The cable chain that follows a robot's vertical arm runs beside the arm, not in front of it. Its last link needs a hold near the arm's top.

Take the middle of that link's back as datum, with y toward the arm. The link is 66 mm wide and 30 mm high, with M4 screws at y ±21. Facing forward, 4 mm behind the plane of the link's back, lies a mounting face on the arm, 30 mm high, from y 60.5 to 105.5, with holes for M5 screws at y 67 and 99, level with the link's.

The arm starts and stops hard. In an overrun the chain and its hoses pull with some 220 N up or down, and 75 N forward or back. Dust and oil mist are about. 150 a year.

The arm's face looks forward and the link's back rearward, with a step of 4 mm between their planes, so a straight flat strip 4 mm thick fills the step and joins them. It runs from the link's outer edge to the arm's far edge, 138.5 x 30 mm, and is exactly as high as what it carries.

The forward push is hardest on that thickness, as it bends the strip on its flat. At the first M5 hole, 67 mm from the link's middle, 24.5 mm of width remains: in 4 mm steel that is 75 x 67 / 65 = 77 N/mm². At 3 mm it would be 137. The bigger vertical pull works on edge and gives only 25 N/mm².

Four millimetres also hold an M4 thread one diameter deep, so the link's screws need no nuts behind the plate. It is laser-cut S235, tapped and zinc plated, with 3 mm corners.

The part in OpenSCAD (millimetres):

```openscad
// Arm chain plate. Its origin lies on its back, in the plane of the arm's mounting face; the middle of the link's back is at x = 4.
// x points forward, y toward the arm.

$fn = 96;
eps = 0.01;

CLEAR_5 = 5.5;
ROOF_Y = -83;
Y_CHAIN = 66;
CHAIN_SIDE = 5;
CHAIN_END = 30;
LINK_PLATE_T = 4;
ARM_W = 45;
ARM_HOLE = 16;

reach = ARM_W / 2 - ROOF_Y;
fixings = [-ARM_HOLE - ROOF_Y, ARM_HOLE - ROOF_Y];

// Across the end link of a chain.
chain_screw = Y_CHAIN / 2 - CHAIN_SIDE - 7;
chain_screws = [-chain_screw, chain_screw];

module drill(ys, d, depth) {
    for (y = ys)
        translate([-eps, y, 0])
            rotate([0, 90, 0])
                cylinder(d = d, h = depth + 2 * eps);
}

module oblong(w, h, r) {
    offset(r = r)
        square([w - 2 * r, h - 2 * r], center = true);
}

difference() {
    rotate([90, 0, 90])
        linear_extrude(LINK_PLATE_T)
            translate([(reach - Y_CHAIN / 2) / 2, 0])
                oblong(reach + Y_CHAIN / 2, CHAIN_END, 3);

    drill(chain_screws, 4, LINK_PLATE_T);
    drill(fixings, CLEAR_5, LINK_PLATE_T);
}
```
